The head is the last tilting link of a welding robot's wrist: it swings ±130 degrees about y between two fork prongs, whose inner faces lie at y = -37 and 42 mm, and turns a 5 kg tool about x, both axes meeting at the origin. It carries two gear units of equal size (78 mm flange, 48 mm spigot, twelve M3 on a 70 mm circle) seated at y = 20 and x = 79, a 30 mm trunnion entering from the far prong, and a shaft along x in two bearings of 32 mm outside diameter between x = 24 and 75. Two zeroing gauges mount on it, one on a flat at y = 26, x = 48 with M4 threads 30 mm apart and two 3 mm dowels 12 mm apart, the other on a 16 mm wide bridge at y = -36 with an M5 thread at x = 64.5; the mitre gears inside run in grease, peak torque is 43 N m, and 600 are needed a year.

Two barrels cross at right angles here, each flaring to a gear unit's flange. Milled from a block, most of the metal would become chips. At 600 a year a sand casting in A356 gives the outside nearly finished, and its pattern costs far less than a die. The parting lies in the plane of both axes, with 1.5 degrees of draft on the gauge pads.

The inside is bored, not cored. One 32 mm bore takes both bearings of the shaft, so they are in line by themselves, and leaves about 7 mm of wall at the neck's narrow end, but only 4 mm under the first gear unit's seat. Behind the bearings it narrows to 29.8 mm and leaves a 1 mm skin under that unit's spigot, which stands 0.1 mm clear. Two of that unit's M3 holes, at x = 33.8 and z = ±9.1, break into the bore: they are drilled 8 mm deep, and the metal ends at about 6. So the bore is finished after they are tapped, to leave no burr in a bearing's way. Their screws are M3x14, which the 8 mm of flange under their heads let in no deeper than 6 mm, and go in with thread sealant, or grease can creep out along them. The trunnion's 30 mm bore meets the first gear unit's spigot seat and opens the gear chamber. The second unit's spigot is 4 mm long, and in a bore just as deep it could touch bottom before the flange seats. So that bore is 4.1 mm deep, like the first. The shaft's outer bearing ends at x = 75, level with the spigot's end, so it must be pressed home, at least 4 mm below the flange's seat, before the unit goes in, or it can hold the flange off in the floor's stead.

The far side is faced at y = -36, 1 mm from the prong. Two cross threads there hold the trunnion with set screws. A filler and a drain serve the grease, and the drain lies where a key can reach the first gear unit's input.

CAD program (build123d, mm):

```python
"""Head."""

import math
from functools import cache
from types import SimpleNamespace as Sizes
from build123d import *

SHOULDER_X = 180
SHOULDER_Z = 400
ELBOW_DROP = 120
PITCH = {3: 0.5, 4: 0.7, 5: 0.8, 6: 1, 8: 1.25, 10: 1.5, 12: 1.75, 16: 2}
TAP_DRILL = {3: 2.5, 4: 3.3, 5: 4.2, 6: 5, 8: 6.8, 10: 8.5, 12: 10.2, 16: 14}
DRILL_POINT = 140
LEAD_IN = 0.5
STOCK = 3
DRAFT = 1.5
HOUSING_FIT = 0.01
BORE_6002, BORE_6800, BORE_6802, BORE_6803, BORE_6805, BORE_6806, BORE_MR128 = (d - HOUSING_FIT for d in (32, 19, 24, 26, 37, 42, 12))
A1_FACE, HUB_FACE = 230, -92
WAVE = {
    "large": Sizes(flange=120, body=100, output=84, spigot=90, front=8, head=12.5, seat=25, length=45, circle=110, screws=20, screw=4, hub=20, cup=64, mouth=32),
    "small": Sizes(flange=78, body=63, output=52, spigot=48, front=11, head=14, seat=22, length=26, circle=70, screws=12, screw=3, hub=11, cup=42, mouth=28)}
A4_FACE, A5_FACE, A6_FACE, HEAD_SIDE, TRUNNION_BORE = 430, 42, 101, -36, 30
GAUGE_PITCH = 30
BRIDGE = Sizes(wide=16, high=10.5, foot=(-48, -31), step=3.5, screw=-40)


def facing(way, x=0, y=0, z=0):
    """A place whose z points the given way."""
    normal = [(1 if way[0] == "+" else -1) * (way[1] == name) for name in "XYZ"]
    return Plane((x, y, z), x_dir=(0, 1, 0) if way[1] == "X" else (1, 0, 0), z_dir=normal).location


def up(z):
    return Pos(0, 0, z)


def spin(angle):
    return Rot(0, 0, angle)


FLIP, HERE = Rot(180, 0, 0), Location()


def bolt_circle(place, d, angles, start=0):
    """Places on a circle: at the given angles, or so many evenly spaced."""
    angles = [start + 360 * k / angles for k in range(angles)] if isinstance(angles, int) else angles
    return [place * spin(a) * Pos(d / 2, 0, 0) for a in angles]


def turned(profile, places=(HERE,), mode=Mode.ADD):
    """Revolves a profile of (diameter, z) corners; a third number chamfers that corner."""
    corners, points = [Vector(p[0] / 2, p[1]) for p in profile], []
    for k, p in enumerate(profile):
        here, others = corners[k], (corners[k - 1], corners[(k + 1) % len(corners)])
        points += [here + (o - here).normalized() * p[2] for o in others] if len(p) > 2 else [here]
    with BuildPart(mode=Mode.PRIVATE) as feature:
        with BuildSketch(Plane.XZ):
            Polygon(*points, align=None)
        revolve(axis=Axis.Z)
    add([p * feature.part for p in places], mode=mode)


def rod(d, z0, z1, places=(HERE,), bore=0, mode=Mode.ADD):
    turned([(bore, z0), (d, z0), (d, z1), (bore, z1)], places, mode)


def bored(places, d, depth, above=0, lead=0):
    """Flat-bottomed or through holes, going down from each place."""
    mouth = [(d, -lead), (d + 2 * lead, 0)] if lead else [(d, above)]
    turned([(0, -depth), (d, -depth), *mouth, (0, above)], places, Mode.SUBTRACT)


def faced(places, d, above=10):
    """Spot faces, level with each place."""
    rod(d, 0, above, places, mode=Mode.SUBTRACT)


def tapped(places, size, depth):
    """Blind threads, with the tap drill two pitches deeper."""
    drill, floor = TAP_DRILL[size], -depth - 2 * PITCH[size]
    tip = drill / 2 / math.tan(math.radians(DRILL_POINT / 2))
    turned([(0, floor - tip), (drill, floor), (drill, -depth), (size, -depth), (size, 0), (0, 0)], places, Mode.SUBTRACT)


def outline(points, radius=0):
    """A polygon's sketch; a third number rounds that corner."""
    with BuildSketch(mode=Mode.PRIVATE) as sketch:
        Polygon(*[p[:2] for p in points], align=None)
        for p in points:
            if r := p[2] if len(p) > 2 else radius:
                fillet(sketch.vertices().sort_by_distance((*p[:2], 0))[0], r)
    return sketch.sketch


def rectangle(x0, x1, y0, y1, radius=0):
    return outline([(x0, y0), (x1, y0), (x1, y1), (x0, y1)], radius)


def prism(sketch, z0, z1, places=(HERE,), mode=Mode.ADD, taper=0):
    for p in places:
        extrude(p * up(z0) * sketch, abs(z1 - z0), dir=Plane(p).z_dir * (1 if z1 > z0 else -1), taper=taper, mode=mode)


def block(x0, x1, y0, y1, z0, z1, places=(HERE,), mode=Mode.ADD, radius=0):
    prism(rectangle(x0, x1, y0, y1, radius), z0, z1, places, mode)


def ridged(place, half, above=6):
    """Drafts an end that stands across the parting, to both sides of the place's x axis."""
    fall = half * math.tan(math.radians(DRAFT))
    prism(outline([(-half, -fall), (0, 0), (half, -fall), (half, above), (-half, above)]), -half, half, [place * facing("+X")], Mode.SUBTRACT)


CASE_AT = {"A1": up(A1_FACE), "A2": facing("+Y", SHOULDER_X, HUB_FACE, SHOULDER_Z), "A3": facing("+Y", 0, HUB_FACE, -ELBOW_DROP),
           "A4": facing("-X", A4_FACE), "A5": facing("-Y", 0, A5_FACE), "A6": facing("-X", A6_FACE)}
GAUGE_AT = {"A1": facing("-Y", 0, -130, 222), "A2": facing("-Y", 0, -111, -108), "A3": facing("+Y", -67, -41, -ELBOW_DROP - 67),
            "A4": facing("-Y", 435, -67.5), "A5": facing("+X", 54, 49), "A6": facing("-Y", 104.5, -46.5)}
HOLDER_AT = facing("+Y", 48, 26) * spin(90)


def wave_holes(place, size, z):
    return bolt_circle(place * up(z) * FLIP, WAVE[size].circle, WAVE[size].screws, 180 / WAVE[size].screws)


def gauge_holes(place):
    return bolt_circle(place, GAUGE_PITCH, 2)


def bridge_seat(place):
    """The groove that keys a gauge's bridge, and its thread."""
    floor = place * up(-BRIDGE.high)
    block(BRIDGE.foot[0] - 10, 0, -BRIDGE.wide / 2, BRIDGE.wide / 2, 0, 12, [floor], Mode.SUBTRACT, 6.5)
    tapped([floor * Pos(BRIDGE.screw, 0)], 5, 8)


def grease_ports(places, depth):
    """Threads for M8 plugs, and the ways on from them."""
    tapped(places, 8, 10)
    bored(places, 5.5, depth)


GENERATOR_SCREW_Y, TRUNNION_SCREW_Y = 11.5, -29
HEAD_PLUGS = [facing("+Z", 0, -14, 26), facing("-Z", 0, GENERATOR_SCREW_Y, -37.4)]  # through the drain a key reaches the set screws of the A5 wave generator
TRUNNION_SCREWS = [facing("+Z", 0, TRUNNION_SCREW_Y, 20.5), facing("-Z", 0, TRUNNION_SCREW_Y, -20.5)]


@cache
def head_casting():
    with BuildPart() as head:
        with BuildSketch() as barrel_side:
            Polygon((0, -40), (27, -40), (29, -8), (39, 4), (39, 24), (0, 24), align=None)
            fillet(barrel_side.vertices().filter_by(lambda v: -10 < v.Y < 10), 8)
        revolve(axis=Axis.Y)
        ridged(facing("+Y", 0, 23), 40)
        ridged(facing("-Y", 0, HEAD_SIDE - STOCK), 40)
        with BuildSketch() as neck:
            Polygon((5, 0), (5, 21), (59, 26), (68, 39), (83, 39), (83, 0), align=None)
            fillet(neck.vertices().filter_by(lambda v: 50 < v.X < 70), 4)
        revolve(axis=Axis.X)
        ridged(facing("+X", 82), 40)
        for way in (1, -1):  # pads for the gauges
            prism(rectangle(41, 61, 8, 28.5, 3), 0, way * 24, taper=DRAFT)
            prism(rectangle(56, 76, -39.5, -18, 3), 0, way * 11, taper=DRAFT)
    return head.part


def wave_seat(place, size, depth):
    """Flange seat, spigot bore and threads for a strain-wave unit."""
    w = WAVE[size]
    seat = place * up(w.seat) * FLIP
    faced([seat], w.flange + 2)
    bored([seat], w.spigot, depth, lead=LEAD_IN)
    tapped(wave_holes(place, size, w.seat), w.screw, 2 * w.screw + 1)


@cache
def make_head():
    with BuildPart() as head:
        add(head_casting())
        wave_seat(CASE_AT["A5"], "small", 4.1)
        wave_seat(CASE_AT["A6"], "small", 4.1)
        side = facing("-Y", 0, HEAD_SIDE)
        faced([side], 64)
        bored([side], TRUNNION_BORE, 55, lead=LEAD_IN)
        bored([facing("+X", 75)], BORE_6002, 51, lead=LEAD_IN)  # bearings 6002; finished after the A5 unit's threads, two of which break into it
        bored([facing("+X", 75)], 29.8, 70)
        block(-30, 30, -13, 8, 0, 10, [HOLDER_AT], Mode.SUBTRACT)
        tapped(gauge_holes(HOLDER_AT), 4, 8)
        bored(bolt_circle(HOLDER_AT, 12, 2), 3, 5)
        bridge_seat(GAUGE_AT["A6"])
        faced(HEAD_PLUGS, 14)
        bored(HEAD_PLUGS[:1], 8, 13)
        grease_ports(HEAD_PLUGS[1:], 25)
        bored(TRUNNION_SCREWS, 4, 7, 9)
    return head.part


result = make_head()
```
